243 a year of a small gripping spine, 81 to a rover. It sticks out of a finger pad, bites into sand, and is pushed back by the ground against a coil spring.

The spring is 2.8 mm outside and bears on the spine's rear end with about 1.4 N at rest. The spine slides in a hole through the pad's front wall, 4.2 mm long, made to suit it. It must not fall out forward, and has to stand out between 4 and 6 mm. The bore behind the wall leaves at most 1.5 mm of length for whatever keeps it in.

A spine may catch alone and take 8 N sideways at its tip. Expect abrasion at every grip, dry dust and no oil.

The tip decides the material. With 8 N across it, the cone is worst loaded about 0.2 behind the end, where it is only 0.3 thick: 8 × 0.19 / (π × 0.3³ / 32) is near 570 MPa. Soft steel would bend there and blunt in sand. O1 tool steel hardened to 56 HRC stands both. It is turned from drill rod, ground on point and shank after hardening, and blackened.

The shank is 1.5 across and 9 long. Less the 4.2 of wall, 4.8 stands out. The last 2.5 taper to a 0.2 flat, since a true point would chip.

A head 2.8 across and 1 thick keeps the spine in and gives the spring its full width to push on.

The part in build123d (millimetres):

```python
"""Spine."""

from build123d import *

SPINE_D = 1.5
SPINE_L = 9
SPINE_HEAD_D = 2.8
SPINE_HEAD_T = 1
SPINE_POINT = 2.5
SPINE_TIP_D = 0.2


def profile(*points):
    """Half a section (radius, height) to revolve about z."""
    with BuildSketch(Plane.XZ) as section:
        Polygon(*points, align=None)
    return section.sketch


r = SPINE_D / 2
with BuildPart() as spine:
    revolve(profile((0, -SPINE_HEAD_T), (SPINE_HEAD_D / 2, -SPINE_HEAD_T), (SPINE_HEAD_D / 2, 0), (r, 0),
                    (r, SPINE_L - SPINE_POINT), (SPINE_TIP_D / 2, SPINE_L), (0, SPINE_L)), Axis.Z)

result = spine.part
```
